- Closes the mouth of a glass plasma chamber and carries the gas valves. It is loose: a hand holds it on until vacuum takes over, and lifts it off after venting.
- Datum: the chamber's axis and the ground face of its glass flange. The flange is 100 mm across and flat from 78 to 97 mm diameter.
- Seal: an FKM O-ring, 83 mm bore and 3.5 mm cord, which must stay on the door. Its squeeze must be 10 to 25%, with metal at least 0.2 mm off the glass.
- The atmosphere presses with 0.101 MPa over the ring's 88 mm, or 614 N. That should compress the ring by 0.65 mm.
- Gas enters on the axis through a 1/8 NPT nipple, which screws in 5.5 mm from outside and carries both valves. It must not stand into the chamber.
- The inner face meets oxygen plasma at 0.3 to 0.6 mbar.
- Room: the cabinet's top lies 73 mm above the axis; stay below it.
- Yearly need: 400.

The ring sets the inner face. A groove 2.5 mm deep leaves 1 mm of the 3.5 mm cord standing out. Vacuum takes 0.65 mm of that, which is 19% squeeze, and the metal stops 0.35 mm off the glass.

The groove's inner wall is 84.6 mm in diameter, so the 83 mm ring is stretched by 2% and stays on when the door is lifted. Its 4.8 mm width gives the squeezed cord room to spread.

The disc is 110 mm across, which leaves a 5 mm rim past the flange to grip. It is 10 mm thick for the pipe thread: the nipple ends 4.5 mm short of the inner face. Strength asks for less. Bending is about 1.24 × 0.101 × (44/10)² = 2.4 MPa, and roughly double that at the hole.

I turn it from 6061, groove included, so that tool marks run along the seal and not across it. Anodising gives the plasma an oxide surface. Edges have 0.8 mm chamfers for the hand.

The part in OpenSCAD (millimetres):

```openscad
// Door. z = 0 is its inner face, 0.35 mm off the glass flange under vacuum; z points out of the chamber, along its axis.

$fn = 192;

NPT_D = 10.3;
DOOR_D = 110;
DOOR_T = 10;
DOOR_EDGE = 0.8;
GROOVE_D = 84.6;
GROOVE_W = 4.8;
GROOVE_DEPTH = 2.5;
eps = 0.01;

// disc with both rims chamfered
module disc(d, t, edge) {
    r = d / 2;
    rotate_extrude()
        polygon([
            [0, 0], [r - edge, 0], [r, edge],
            [r, t - edge], [r - edge, t], [0, t]
        ]);
}

module groove() {
    translate([0, 0, -eps])
        linear_extrude(GROOVE_DEPTH + eps)
            difference() {  // the ring is stretched onto the groove's inner wall
                circle(GROOVE_D / 2 + GROOVE_W);
                circle(GROOVE_D / 2);
            }
}

module door() {
    difference() {
        disc(DOOR_D, DOOR_T, DOOR_EDGE);
        groove();
        translate([0, 0, -eps])
            cylinder(d = NPT_D, h = DOOR_T + 2 * eps);  // 1/8 NPT
    }
}

door();
```
